In an air gripper, this part turns the piston's lift into a finger's sideways travel. It swings on a fixed 3.96 mm shaft, the datum, in a slot 10 mm wide. A 3 mm roller rises and falls on a line 14 mm to one side, 5.26 mm above and below the shaft, plus 0.3 mm at each end. Above the shaft, a finger with a 4 mm round socket, open below from 10.8 to 15.3 mm up, must move 4.5 mm to each side. Two of these parts, one turned half round, share the roller in a fork 5.6 mm wide. A plate lies 8.5 to 10.5 mm above the shaft, with a 13.6 x 5 mm window over it. At worst the roller presses with 235 N and the finger resists with 293 N. The joints are greased once, and 40,000 parts are needed a year.

The roller's travel sets the swing: atan(5.26/14) = 20.6 degrees each way. For 4.5 mm at the finger, the upright arm must then be 4.5/sin 20.6 = 12.8 mm long. It ends in a 3.95 mm ball, which can tilt in the socket. The arm tapers, and its highest nominal stress is about 390 MPa, so I harden 420 stainless to 52 HRC.

The other arm carries an open slot of 3.04 mm for the roller. It is 2.3 mm thick and starts 0.2 mm off the centre plane, so two equal levers pass with 0.4 mm between them. It is 7 mm high at the hub and tapers to 4.6 mm; untapered, its tip would rise 9.0 mm and hit the plate.

Bosses 9.6 mm wide locate the lever in its slot and spread the load on the shaft. A shape like this at 40,000 a year suits metal injection moulding, with 1 degree of draft on the hub. Bore, slot and ball are ground.

The model, in build123d:

```python
"""Lever. A bell crank about y: the ball arm points up, the slotted arm toward -x. The value stock is what grinding takes off each ground surface; at 0 the part is finished."""

import math
from build123d import *

MOUTH = 0.3
PIVOT_D = 4
LEVER_ARM = 12.8  # pivot to the ball's centre
HUB_D, HUB_W, BOSS_D, BOSS_W, HUB_DRAFT = 8, 5, 6.6, 9.6, 1
TIP_D, NECK_D, NECK_DROP, ARM_ROOT_D = 3.95, 2.6, 2.2, 4.4
ARM_ROOT_R, COLLAR_D = 1, 6.4  # the ball arm blends into a collar, level with the slotted arm's upper edge
FORK_T, FORK_OFFSET, FORK_END = 2.3, 0.2, 16  # set to one side, so that two equal levers pass
FORK_H, FORK_TAPER, FORK_TIP_H = 7, 12.8, 4.6
FORK_SLOT_W, FORK_SLOT_ROOT, FORK_R, FORK_LEAD = 3.04, 13.4, 0.4, 0.3


def round_corners(sketch, corners, radius):
    fillet([sketch.vertices().sort_by_distance((x, y, 0))[0] for x, y in corners], radius)


stock = 0

draft = math.tan(math.radians(HUB_DRAFT))
step, end = HUB_W / 2, BOSS_W / 2
half_hub = [(HUB_D / 2 - step * draft, step), (BOSS_D / 2, step), (BOSS_D / 2 - (end - step) * draft, end), (0, end)]
slot_w = FORK_SLOT_W - 2 * stock
with BuildPart() as lever:
    with BuildSketch():
        Polygon(*[(r, -y) for r, y in reversed(half_hub)], (HUB_D / 2, 0), *half_hub, align=None)
    revolve(axis=Axis.Y)
    # Ball arm
    with BuildSketch(Plane.XZ) as arm:
        neck, root = LEVER_ARM - NECK_DROP, (ARM_ROOT_D / 2, FORK_H / 2)
        collar = [(0, PIVOT_D / 2), (COLLAR_D / 2, PIVOT_D / 2), (COLLAR_D / 2, FORK_H / 2)]
        Polygon(*collar, root, (NECK_D / 2, neck), (NECK_D / 2, LEVER_ARM), (0, LEVER_ARM), align=None)
        round_corners(arm, [root], ARM_ROOT_R)
    revolve(axis=Axis.Z)
    with Locations((0, 0, LEVER_ARM)):
        Sphere(TIP_D / 2 + stock)
    # Slotted arm
    with BuildSketch(Plane.XZ.offset(-FORK_OFFSET)) as fork:
        edge = [(0, FORK_H / 2), (-FORK_TAPER, FORK_H / 2), (-FORK_END, FORK_TIP_H / 2)]
        Polygon(*edge, *[(x, -z) for x, z in reversed(edge)], align=None)
        fillet(fork.vertices().group_by(Axis.X)[0], FORK_R)
        with Locations((-FORK_END, 0)):
            SlotCenterToCenter(2 * (FORK_END - FORK_SLOT_ROOT), slot_w, mode=Mode.SUBTRACT)
        chamfer(fork.vertices().group_by(Axis.X)[0].sort_by(Axis.Y)[1:3], FORK_LEAD)
    extrude(amount=-FORK_T)
    # Pivot bore
    with BuildSketch(Plane.XZ):
        Circle(PIVOT_D / 2 - stock)
    extrude(amount=BOSS_W, both=True, mode=Mode.SUBTRACT)
    chamfer([e for e in lever.edges().filter_by(GeomType.CIRCLE) if abs(e.radius - PIVOT_D / 2 + stock) < 0.01 and abs(e.arc_center.Y) > step], MOUTH)

result = lever.part
```
